- The rotor hub of a small helicopter rocks on a pin through the mast. This part carries a dry-running liner in the hub's wall and keeps the hub centred on the mast.
- Datum: mast axis, measured outward along the pin.
- Mast: 39.5 mm diameter, so its surface is at 19.75.
- Hub wall: from 26 to 45, bored 22 mm. The space between the two hub walls is 52 mm wide.
- Liner: 18 mm outside, 25 mm long, pressed in flush with the hub's outer face.
- Load: up to 10.6 kN across the pin. The hub rocks up to 10° each way, once a turn at 785 rpm.
- Sideways play at the mast: 0.15 mm at most on each side.
- Needed: 12 a year.

Two jobs meet here: backing a thin liner and rubbing sideways on a steel mast. Phosphor bronze does both, and the shape is a plain turned flanged bush.

The barrel is 22.02 mm for a light press in the 22 mm bore, which leaves a 2 mm wall round the liner. Its flange is 26 mm across and runs from 19.85 to 26. That leaves 0.1 mm to the mast, and the flange pushes against the hub wall, so the press fit carries no side load. The flange also backs the inner 6 mm of the liner, which would otherwise hang free.

At 25.15 mm long, the bush goes in from between the hub walls. The 10.6 kN presses on the barrel over 22 × 19 mm: 25 MPa.

The part in build123d (millimetres):

```python
"""Teeter bush. z runs out from the mast."""

import math
from build123d import *

TIGHT = 0.02


def axis_of(place):
    return Plane(place).z_dir


def outline(points):
    """A face from corners (x, y) or (x, y, radius)."""
    edges, ends = [], []
    for k, point in enumerate(points):
        here, radius = Vector(point[:2]), point[2] if len(point) > 2 else 0
        back, ahead = ((Vector(points[(k + step) % len(points)][:2]) - here).normalized() for step in (-1, 1))
        half = math.radians(back.get_angle(ahead)) / 2
        if radius and half < math.radians(89.5):
            ends.append((here + back * (radius / math.tan(half)), here + ahead * (radius / math.tan(half))))
            edges.append(Edge.make_three_point_arc(ends[-1][0], here + (back + ahead).normalized() * (radius / math.sin(half) - radius), ends[-1][1]))
        else:
            ends.append((here, here))
    edges += [Edge.make_line(a[1], b[0]) for a, b in zip(ends, ends[1:] + ends[:1]) if (a[1] - b[0]).length > 1e-6]
    return Face(Wire(edges))


def section(points):
    """A half section from corners (radius, z) or (radius, z, chamfer)."""
    corners = []
    for k, point in enumerate(points):
        here = Vector(point[:2])
        steps = (-1, 1) if len(point) > 2 else ()
        corners += [tuple(here + (Vector(points[(k + s) % len(points)][:2]) - here).normalized() * point[2])[:2] for s in steps] or [point]
    return Plane.XZ * outline(corners)


def spun(points, place=Location(), mode=Mode.ADD):
    """Revolves the half section about the z axis of place."""
    revolve(place * section(points), Axis(place.position, axis_of(place)), mode=mode)


MAST_D = 39.5
HUB_Y = 45
HUB_OPENING = (33, 26)
BUSH_D, TEETER_LINER = 22, (16, 18, 25)  # ISO 3547, PTFE-lined: it runs dry, and is sized with a mandrel once it is pressed in

bore, seat, face = TEETER_LINER[1] / 2, (BUSH_D + TIGHT) / 2, MAST_D / 2 + 0.1
with BuildPart() as part:
    spun([(bore, face, 0.3), (13, face, 0.3), (13, HUB_OPENING[1]), (seat, HUB_OPENING[1]), (seat, HUB_Y, 0.5), (bore, HUB_Y, 0.3)])

result = part.part
```
